- Leads a leaf chain over the top of a stacker's lifting ram; the ram carries one on each side.
- Chain: pitch 15.875 mm, plates 15 mm high, 20 mm wide over the pins. Its two strands hang 95 mm apart, centre to centre.
- From the ram's middle: the chain's centre line is at 76 mm. A sealed roller bearing, 25 x 47 x 30 mm, sits at 63 to 93 mm. Inboard of it the axle is 32 mm thick, and a 56 mm collar ends at 55 mm.
- A flat guard lies over the top, its underside 57 mm above the axle's middle.
- Load: 16 kN, and 21 kN at the relief valve's pressure. About 11 rpm.
- 400 a year.

Strands 95 mm apart with plates 15 mm high fix the tread at 80 mm, close to five pitches of the chain. The groove is 24 mm wide, which gives the 20 mm chain 2 mm on each side. Flanges 5 mm thick rise to 108 mm, 3 mm under the guard, so a slack chain cannot climb out.

The sheave is 34 mm wide. The bearing fills 30 of that from the outer face, in a seat ground to 46.98 mm for a press fit. The other 4 mm form a lip with a 42 mm bore, against which the bearing's outer ring stands; the lip passes over the 32 mm axle and stays 4 mm off the collar. A grinding wheel cannot make a sharp corner between seat and lip: it leaves a radius that can hold the ring, with its 0.3 mm chamfer, off the lip. So the wheel runs out in a relief groove beside the lip, 2.5 mm wide and 47.6 mm in diameter, which is 0.3 mm deeper than the seat.

Between seat and tread 16.5 mm of steel remains, and 16.2 mm at the groove, so the ring stays round under 21 kN. The plates' narrow edges bear on the tread, so the sheave is turned from 42CrMo4 and hardened.

The model, in OpenSCAD:

```openscad
// Sheave. Its axis is z: z = 0 is the inner face, 59 mm from the ram's middle, and z = 34 the outer face.

$fn = 192;

NNF_5005 = [25, 47, 30];  // bearing: bore, outside diameter, width
SNUG = 0.02;
SHEAVE_D = 108;
SHEAVE_TREAD = 80;
SHEAVE_W = 34;
SHEAVE_RELIEF = [47.6, 2.5];  // groove beside the lip, where the grinding wheel runs out: diameter, width

// Revolves corners [diameter, z] or [diameter, z, chamfer] about z.
module turn(profile) {
    n = len(profile);
    points = [for (p = profile) [p[0] / 2, p[1]]];
    rotate_extrude()
        polygon([
            for (k = [0 : n - 1])
                let (point = points[k], beside = [points[(k + n - 1) % n], points[(k + 1) % n]])
                    each len(profile[k]) > 2
                        ? [for (other = beside) point + (other - point) / norm(other - point) * profile[k][2]]
                        : [point]
        ]);
}

module sheave() {
    outside = NNF_5005[1];
    width = NNF_5005[2];
    w = SHEAVE_W;
    relief = SHEAVE_RELIEF[0];
    run_out = SHEAVE_RELIEF[1];

    turn([
        [42, 0, 0.5],
        [SHEAVE_D, 0, 1],
        [SHEAVE_D, 5, 1],
        [SHEAVE_TREAD, 5],
        [SHEAVE_TREAD, w - 5],
        [SHEAVE_D, w - 5, 1],
        [SHEAVE_D, w, 1],
        [outside - SNUG, w, 0.5],
        [outside - SNUG, w - width + run_out],
        [relief, w - width + run_out],
        [relief, w - width],
        [42, w - width]
    ]);
}

sheave();
```
